- Holds a robot thumb and its servo behind the edge of an upright palm plate.
- Datum: the thumb's root axis and the underside of its 6 mm base block; x outward, y back.
- Palm: its back face is at y = 3. Two M2 screws come through it at x = -39.5 and -31, 9.5 mm down, with no room for nuts.
- 2 mm dowels stand 1.5 mm out of the palm at x = -62.6 (12.1 mm down) and -35.2 (9.4 mm down).
- Tips of three other M2 screws may stand proud at x = -66.5, -58.6 and -50.6, 12.5 to 10.9 mm down.
- Base block: rests on top, held by 3 mm posts at (-14, 15) and (-26, 14) that reach 1.5 mm below it.
- Servo: stands above on two M2-threaded posts at (-21, 33.5) and (-39.9, 53.8).
- A 2.2 mm cable needs tying down here.
- Load: 4 N at the thumb's pad, with a lever of about 95 mm to the palm screws.
- 200 a year.

The base block and servo want a flat shelf, and the palm offers an upright face below it. One sheet of 2 mm aluminium 5052-H32, laser-cut and folded down, gives both. It also keeps the thumb's root and servo on the same plate, so their distance is set by holes in one sheet.

The pad's push twists the bracket with 4 N x 95 mm = 0.38 N m about the vertical. The bend is 17 mm wide. On its shelf side, the sheet takes this in its own plane, where it is stiff: 380 / (2 x 17² / 6) = 4 MPa. Below the bend, the upright flange takes it as torsion: 3 x 380 / (17 x 2²) = 17 MPa, where 5052-H32 yields in shear at about 110 MPa.

The palm's screws find threads in the flange itself, as nuts have no room. Screws so close together would align it poorly, so the flange has a long tail that reaches the far dowel, 27.5 mm from the near one. Holes in the tail clear the other screws' tips.

The posts' holes are 3.1 mm. The barrels end 0.5 mm inside the sheet, so their screws clamp it. Two slots take the cable's tie.

CAD program (build123d, mm):

```python
"""Thumb bracket. The origin is 7 mm behind the thumb's root axis, on the shelf's underside, 2 mm below that of the base block; z is up."""

import math
from build123d import *

TRUNK_D = 2.2
TIE_W, TIE_T = 2.5, 1
CLEAR = {2: 2.2, 3: 3.4}
WASHER = (3.2, 7, 0.5)  # ISO 7089 M3, and its like in nylon
MICRO = dict(long=22.8, wide=12.2, ears=32.3, up=6.8, down=15.9, axis=6.1, collar=11.6, rise=4, gear=5.6, spline=4.8, shaft=3, holes=[(8.6, 0), (-19.2, 0)], hole=2.1,
             wire=1.1, outlet=1.5)
HORN_TOP = 16
HORN_T = 3
PALM_T, PALM_FRONT = 3, -14
PALM_BACK = PALM_FRONT + PALM_T
SHEET_T, BEND_R = 2, 2
WRIST_SCREWS = [(-12, 154), (-4, 154), (4, 154)]
DOWELS = [(-8, 154), (19.5, 154)]
DOWEL_HOLE = 2.1
CORE_T = 6
MIDDLE_T = 5
GAP = WASHER[2]  # between layers
LINK_BORE = 3.1
FAR = -GAP - MIDDLE_T  # top of the thumb's plate that turns on the base block, measured downward from the block's top
THUMB_ROOT = (56, -14, 166)
THUMB_DROOP = 5.5
THUMB_SERVO_AT = 48
THUMB_SERVO_WAY = 124
THUMB_CASE_WAY = 133
STUB_SCREWS = [(-14, 15), (-26, 14)]
SHELF_BEND = (-43, -26)
SHELF_OUTLINE = [(SHELF_BEND[0], 0, 0), (SHELF_BEND[1], 0, 0), (SHELF_BEND[1], 1, 0), (-9, 3, 3), (-9, 16, 4), (-34, 52, 4), (SHELF_BEND[0], 52, 4)]  # from the bend
THUMB_FLANGE = [(SHELF_BEND[0], 0, 0), (SHELF_BEND[1], 0, 0), (SHELF_BEND[1], 9.5, 2), (-70, 13, 3), (-70, 4, 3), (SHELF_BEND[0], 2, 1)]  # its tail reaches the far dowel
THUMB_FLANGE_HOLES = [(-39.5, 5.5), (-31, 5.5)]
SHELF_TIE_AT, SHELF_TIE_TURN, SHELF_TIE_LOOP = (-36, 17), 40, (TRUNK_D, SHEET_T + TRUNK_D)  # the sensors' cable leaves the hand under this tie


def polar(r, angle):
    return (r * math.cos(math.radians(angle)), r * math.sin(math.radians(angle)))


def seen_from(origin, points):
    """The points, measured from another origin."""
    return [(p[0] - origin[0], p[1] - origin[1], *p[2:]) for p in points]


def spot(frame, *point):
    return (frame * Pos(*point)).position


FLIP = Rot(180, 0, 0)
THUMB_BASE = Pos(*THUMB_ROOT) * Rot(0, THUMB_DROOP, 0)
THUMB_BRACKET = THUMB_BASE * Pos(0, PALM_BACK - THUMB_ROOT[1] + SHEET_T + BEND_R, -CORE_T - SHEET_T)
THUMB_S_Z = -FAR + GAP
THUMB_SHAFT = polar(THUMB_SERVO_AT, THUMB_SERVO_WAY)
THUMB_SERVO = Pos(*THUMB_SHAFT, THUMB_S_Z - GAP + HORN_TOP - HORN_T) * Rot(0, 0, THUMB_CASE_WAY + 180) * FLIP
SERVO_POSTS = [tuple(spot(THUMB_SERVO, *hole, 0))[:2] for hole in MICRO["holes"]]
SHELF_ORIGIN = (0, (THUMB_BASE.inverse() * THUMB_BRACKET).position.Y)


def rounded(corners):
    """A polygon through (x, y, radius), anticlockwise."""
    with BuildSketch() as sketch:
        Polygon(*[c[:2] for c in corners], align=None)
        for x, y, radius in corners:
            if radius:
                fillet(sketch.vertices().sort_by_distance((x, y, 0))[0], radius)
    return sketch.sketch


def tie_slots(loop):
    """The two slots that a cable tie is threaded through."""
    with BuildSketch() as sketch:
        with GridLocations(loop[0] + TIE_T + 1.2, 0, 2, 1):
            RectangleRounded(TIE_T + 1.4, TIE_W + 1, 0.3)
    return sketch.sketch


def thumb_shelf():
    with BuildSketch() as sketch:
        add(rounded(SHELF_OUTLINE))
        with Locations(*seen_from(SHELF_ORIGIN, SERVO_POSTS)):
            Circle(CLEAR[2] / 2, mode=Mode.SUBTRACT)
        with Locations(*seen_from(SHELF_ORIGIN, STUB_SCREWS)):
            Circle(LINK_BORE / 2, mode=Mode.SUBTRACT)
        with Locations(Pos(*seen_from(SHELF_ORIGIN, [SHELF_TIE_AT])[0]) * Rot(0, 0, SHELF_TIE_TURN)):
            add(tie_slots(SHELF_TIE_LOOP), mode=Mode.SUBTRACT)
    return sketch.sketch


def on_thumb_flange(points):
    return [(p.X, -BEND_R - p.Z) for p in (spot(THUMB_BRACKET.inverse(), x, 0, z) for x, z in points)]


def thumb_flange():
    with BuildSketch() as sketch:
        add(rounded(THUMB_FLANGE))
        with Locations(*THUMB_FLANGE_HOLES):
            Circle(1, mode=Mode.SUBTRACT)
        with Locations(*on_thumb_flange(DOWELS)):
            Circle(DOWEL_HOLE / 2, mode=Mode.SUBTRACT)
        with Locations(*on_thumb_flange(WRIST_SCREWS)):  # room for these screws' tips
            Circle(CLEAR[2] / 2 + 0.1, mode=Mode.SUBTRACT)
    return sketch.sketch


base = thumb_shelf()
flange = thumb_flange()
span = SHELF_BEND
way = -1

centre = SHEET_T + BEND_R if way > 0 else -BEND_R
with BuildPart() as sheet:
    extrude(base, SHEET_T, dir=(0, 0, 1))
    with BuildSketch(Plane.YZ.offset(span[0])):
        with Locations((0, centre)):
            Circle(BEND_R + SHEET_T)
            Circle(BEND_R, mode=Mode.SUBTRACT)
            Rectangle(10, 10, align=(Align.MAX, Align.MAX if way > 0 else Align.MIN), mode=Mode.INTERSECT)
    extrude(amount=span[1] - span[0])
    extrude(Plane((0, -BEND_R, centre), (1, 0, 0), (0, -way, 0)) * flange, SHEET_T, dir=(0, -1, 0))

result = sheet.part
```
